Job: seal a valve spindle that both turns and slides 4.8 mm, and seal the joint between the valve's neck and the nut over it.

Datum is the neck's rim, a flat ring from 17.2 to 19.4 mm in diameter. Flush inside it lies a loose metal washer, 17 mm outside with a 10.3 mm hole. Water comes up through that hole round the spindle, which is 10 mm and smooth. Fully open, a shoulder on the spindle stops against the washer from below. Only this part holds the washer down, and 1.5 N·m on the handle lifts it with about 600 N (friction 0.15).

The nut closes the space from above. Its bore is 19.7 mm up to 1.9 mm from the datum, then cones in to 13.8 mm at 3.5 mm, where a flat end has a 10.2 mm hole. To cure a drip, the nut is turned down another 0.3 mm.

The part goes on over the spindle's end, whose corners measure 8.6 mm across, and must then pass the 19.7 mm bore. Drinking water, 4 to 71 °C, 8.6 bar in service and 17 bar at proof. Yearly need: 500,000.

One EPDM ring does both jobs, compression moulded with a core that forms its bore and groove.

Its back follows the nut's cone, so tightening drives the rubber inward as well as down. Free, it stands 0.45 mm taller than the space. Stretched onto the spindle, its outside also moves out to where the nut's cone leaves only 2.0 mm. That squeezes the outer lip, 2.6 mm high at its outside, by about 23% against the rim and the washer's edge.

The bore is 8.9 mm: it clears the 8.6 mm corners and is stretched onto the 10 mm spindle. Stretching brings the 18.8 mm outside to about 19.35 mm, still inside the nut's 19.7.

A round-bottomed groove, 2.2 mm wide and 2.2 mm deep, gives the rubber room to bulge, also after the extra 0.3 mm. The inner lip starts 0.8 mm back from the face. About 0.35 mm of that remains after fitting, so water reaches the groove and presses the lip onto the spindle. A small lead-in at the lip's bore helps it over the spindle's end.

Opened hard, the spindle lifts the washer, closes that gap and packs the rubber into the nut; the space is full after about 0.8 mm. Over the washer's 144 mm², 600 N is 4.2 MPa, more than the water's 1.7 MPa at proof, so the ring should still seal. But it then drags on the spindle, so the handle should be turned back half a turn from fully open.

CAD program (CadQuery, mm):

```python
"""Packing."""

import cadquery as cq

EDGE = 0.3  # broken edges
NECK_X = -16.2
PACKING_D, PACKING_HOLE, PACKING_SQUEEZE = 18.8, 8.9, 0.45  # stretched on the shank, it still clears the nut's thread
PACKING_GROOVE_D, PACKING_GROOVE_R, PACKING_GROOVE_DEPTH = 13.6, 1.1, 2.2  # room to bulge, also when retightened
PACKING_LIP = 0.8  # the inner lip stands back, so that the water reaches the groove and presses it on the shank
GLAND_X = -11.7
GLAND_BORE = 19.7
GLAND_DEPTH = 6.4
POCKET_D = 13.8
POCKET_DEPTH = 8


def turned(outline):
    """Revolves an outline of (height, diameter) points about Z."""
    points = [(0, outline[0][0]), *[(d / 2, a) for a, d in outline], (0, outline[-1][0])]
    return cq.Workplane("XZ").polyline(points).close().revolve(360, (0, 0, 0), (0, 1, 0))


rim = GLAND_X - NECK_X - PACKING_SQUEEZE  # its free face, measured into the nut
slope = (POCKET_DEPTH - GLAND_DEPTH) / (GLAND_BORE - POCKET_D)  # its back follows the nut's cone
packing = (
    turned([(0, PACKING_D), (POCKET_DEPTH - rim - slope * (PACKING_D - POCKET_D), PACKING_D), (POCKET_DEPTH - rim, POCKET_D)])
    .faces(">Z").workplane(origin=(0, 0, 0))
    .hole(PACKING_HOLE)
)
# Inner lip with its lead-in, and the groove behind it
lip = turned([(0, PACKING_GROOVE_D), (PACKING_LIP, PACKING_GROOVE_D), (PACKING_LIP, PACKING_HOLE + 2 * EDGE),
              (PACKING_LIP + 2 * EDGE, PACKING_HOLE)])
groove = (
    cq.Workplane("XZ")
    .pushPoints([(PACKING_GROOVE_D / 2, 0)])
    .slot2D(2 * PACKING_GROOVE_DEPTH, 2 * PACKING_GROOVE_R, 90)
    .revolve(360, (0, 0, 0), (0, 1, 0))
)

result = packing.cut(lip).cut(groove)
```
